A pair of close-fitting stretch trousers with a low crotch leaves an opening on the inside of each thigh, between the front and back leg panels, and this piece closes it. Measured up from its lowest point, the opening is about 29 mm wide at 0, 100 mm at 20, 155 mm at 58 and 190 mm at 98 mm, where the crotch seam joins the piece to the one on the other thigh with a 10 mm allowance. The panels are 1 mm thick, lie outside its edges and are sewn to them; the trousers' knit is cut to 0.9 of the wearer's girth. The hip swings from 15° back to 30° forward at each step, and the wearer also sits down; it lies against the skin and gets sweaty. Ten are needed a year.

The piece has to stretch with the panels round it, or the seams would take all the movement, so I cut it from 1 mm elastane knit. Worn, it is flat between its seams and follows the opening: about 26 mm wide at the foot, 98 mm at 20 mm up, 153 mm at 58 mm and 187 mm at 98 mm. That is 1.2 mm inside the opening at front and back, the panel's thickness plus 0.2 mm, so it lies within the panels.

The top runs on for another 10 mm. That strip is the allowance of the crotch seam. Each side is a row of six short straight cuts, set closer together near the foot, where the opening widens fastest. It needs no forming, only a flat cut, and one outline serves both thighs.

The program draws the piece as it is cut, not as it is worn. Between the seams its widths come down to 0.9, like the panels' (from 187 to about 169 mm at 98 mm up); at full width it would hang slack between them. Both sides and the foot then get 10 mm of allowance, like the top. Cut to the worn outline, the piece would end 0.2 mm short of the panels' inner faces, with nothing to sew to them. With its allowances it is 118 mm high, about 28 mm wide at the foot and 197 mm at the top.

CAD program (FreeCAD, mm):

```python
"""Gusset, flat as it is cut, with a seam allowance all round. Closes the inside of a thigh below the crotch seam, which joins it to the other thigh's.

z runs up the leg: the opening's lowest point, from which the heights are measured, lies at z = 692. The front is toward -y.
"""

import FreeCAD as App
import Part
from FreeCAD import Vector

FRONT, BACK = 0, 1
LEG_ROWS = [(110, 108, 186, -45, 43, 0, 2.1), (175, 105, 188, -42, 51, 0, 2.1), (240, 97, 192, -42, 60, 0, 2.1),
            (310, 79, 195, -46, 69, 0, 2.1), (375, 73, 196, -49, 75, 0, 2.1), (430, 69, 192, -52, 73, 0, 2.1),
            (480, 62, 183, -59, 68, 0, 2.1), (530, 53, 178, -71, 68, 0, 2.1), (580, 43, 177, -81, 73, 0, 2.1),
            (630, 30, 178, -89, 79, 0, 2.1), (680, 6, 180, -97, 83, 0, 2.1), (750, -38, 185, -108, 88, 0, 2.2),
            (815, -84, 185, -116, 101, 0, 2.2), (870, -126, 178, -118, 109, 0, 2.3), (930, -158, 164, -113, 104, 0, 2.3)]
CLOTH_T = 1
THIGH_TOP_S = 790
CENTRE_SEAM = 0.1
SEAM, KNIT_EASE = 10, 0.9  # the seam allowance, and the share of the wearer's girth to which the knit is cut
X = Vector(1, 0, 0)


def row_at(rows, s):
    """The row at station s, on a curve that passes through the rows and never overshoots them."""
    k = min(max(sum(r[0] <= s for r in rows) - 1, 0), len(rows) - 2)
    rate = lambda i: [(q - p) / (rows[i + 1][0] - rows[i][0]) for p, q in zip(rows[i], rows[i + 1])]
    slope = lambda i: [2 * p * q / (p + q) if p * q > 0 else 0 for p, q in zip(rate(max(i - 1, 0)), rate(min(i, len(rows) - 2)))]
    h = rows[k + 1][0] - rows[k][0]
    t = (s - rows[k][0]) / h
    return [(1 + 2 * t) * (1 - t) ** 2 * a + t * (1 - t) ** 2 * h * p + t * t * (3 - 2 * t) * b + t * t * (t - 1) * h * q
            for a, b, p, q in zip(rows[k], rows[k + 1], slope(k), slope(k + 1))]


def across_leg(s, x, back):
    """The y at which the left leg's form passes that x."""
    _, x0, x1, y0, y1, _, n = row_at(LEG_ROWS, s)
    return (y1 if back else y0) * max(1 - ((x0 + x1 - 2 * x) / (x1 - x0)) ** n, 0) ** (1 / n)


edge = lambda s, back: Vector(0, (across_leg(s, CENTRE_SEAM, back) - (CLOTH_T + 0.2) * (1 if back else -1)) * KNIT_EASE, s)  # on the seam
levels = (692, 700, 712, 730, 750, 770, THIGH_TOP_S)
points = [edge(s, BACK) for s in levels] + [edge(s, FRONT) for s in levels[::-1]]
profile = Part.Face(Part.makePolygon(points + points[:1]))
profile = profile.makeOffset2D(SEAM, join=2)  # the allowance, at the sides, foot and top
part = profile.extrude(X * CLOTH_T)

result = part
Part.show(result)
```
